An equipment pod of about 4 kg hangs behind the legs of an unmanned helicopter, between two rails. One piece on each side links the pod's tray to its rail. Datum: the tray's front end and its underside.

- Tray: 298 mm long, with an upright flange 19 mm high. Rivets, 4 mm, at 24, 169 and 276 back, 12 up.
- Rail: a 22 mm tube along the craft, 112 up, its middle 29 mm outside this piece's outer face. Its clamp is drawn to this piece by two M5 screws, at 134 and 222 back.
- A nylon bridge joins both pieces over the pod, with 3.5 mm tapping screws at 104 and 234 back, 163 up.
- An aerial strut is held by two M5 screws at 234 back, 32 and 62 up.
- A hard landing makes the pod twice as heavy.
- Plugs in the pod's side should stay in reach.
- Rain; 120 a year, one shape for left and right.

Every joint lies in one upright plane, so this is a flat plate, cut by laser from 4 mm 6061. The bare plate serves either side: it moves straight across, unturned, and so shows the pod its other face. The pressed-in nuts then make it a left or a right one: they always go into the face toward the pod, so half the plates get them in one face and half in the other.

A strip 19 mm high runs along the tray's flange and takes the rivets. From it a frame 150 mm wide rises to 170 mm, past the rail and up to the bridge. Two short horns stand at the ends of the strip.

Strength isn't the problem: at twice its weight the pod puts 40 N on each plate, and the two posts, 20 x 4 mm each, see about 0.25 MPa of straight pull. The rail's middle lies 31 mm outside the plate's, which adds 40 x 31 = 1240 N mm of bending. If the posts take all of it, that is 1240 / (2 x 53 mm³), about 12 MPa, and 6061-T6 yields at some 240 MPa. The thickness is there for stiffness against sideways sway, and to hold pressed-in M5 nuts. With those, clamp and strut are screwed on from outside and nobody has to reach behind the plate.

Two windows take out metal that does no work, and leave the pod's side open for plugs. Between them a 22 mm band backs the rail clamp. Powder coating follows.

The part in FreeCAD (millimetres):

```python
"""Cage side. x runs back and z up: the tray's front end is x = 486, its underside is z = 440, and the plate's middle plane is y = 0."""

import FreeCAD as App
import Part
from FreeCAD import Vector

TAPPING_CLEAR = 3.9
RIVET_HOLE = 4.1
CLINCH_HOLE = {4: 5.4, 5: 6.4}
RAIL_Z = 552
POD_CLAMP_X = (620, 708)
POD_X = (490, 780)
POD_Z = 440
CAGE_SHEET = 4
CAGE_POSTS = (590, 720)
CAGE_TOP = 610
POD_RIVETS = [(x, POD_Z + 12) for x in (510, 655, 762)]
BRIDGE_SCREWS = [(x, CAGE_TOP - 7) for x in CAGE_POSTS]
STRUT_SCREWS = [(CAGE_POSTS[1], z) for z in (472, 502)]


def rounded(points, radius):
    """A polygon with its corners rounded, as thick as the sheet."""
    corners = [Vector(x, -CAGE_SHEET / 2, z) for x, z in points]
    face = Part.Face(Part.makePolygon(corners + corners[:1]))
    solid = face.extrude(Vector(0, CAGE_SHEET, 0))
    return solid.makeFillet(radius, [e for e in solid.Edges if e.BoundBox.YLength > CAGE_SHEET / 2])


def plate(x0, z0, x1, z1, radius):
    return rounded([(x0, z0), (x1, z0), (x1, z1), (x0, z1)], radius)


def holes(d, *points):
    return [Part.makeCylinder(d / 2, CAGE_SHEET, Vector(x, -CAGE_SHEET / 2, z), Vector(0, 1, 0)) for x, z in points]


def make_cage_side():
    front, rear = CAGE_POSTS
    cage = rounded([(POD_X[0] - 4, POD_Z), (POD_X[1] + 4, POD_Z), (POD_X[1] + 4, 478), (POD_X[1] - 6, 478),
                    (POD_X[1] - 6, POD_Z + 19), (rear + 10, POD_Z + 19), (rear + 10, CAGE_TOP),
                    (front - 10, CAGE_TOP), (front - 10, POD_Z + 19), (POD_X[0] + 6, POD_Z + 19),
                    (POD_X[0] + 6, 484), (POD_X[0] - 4, 484)], 3)
    cuts = [plate(front + 10, POD_Z + 19, rear - 10, RAIL_Z - 11, 5),
            plate(front + 10, RAIL_Z + 11, rear - 10, CAGE_TOP - 14, 5)]
    cuts += holes(RIVET_HOLE, *POD_RIVETS)
    cuts += holes(TAPPING_CLEAR, *BRIDGE_SCREWS)
    cuts += holes(CLINCH_HOLE[5], *[(x, RAIL_Z) for x in POD_CLAMP_X], *STRUT_SCREWS)
    return cage.cut(cuts)


result = make_cage_side()
Part.show(result)
```
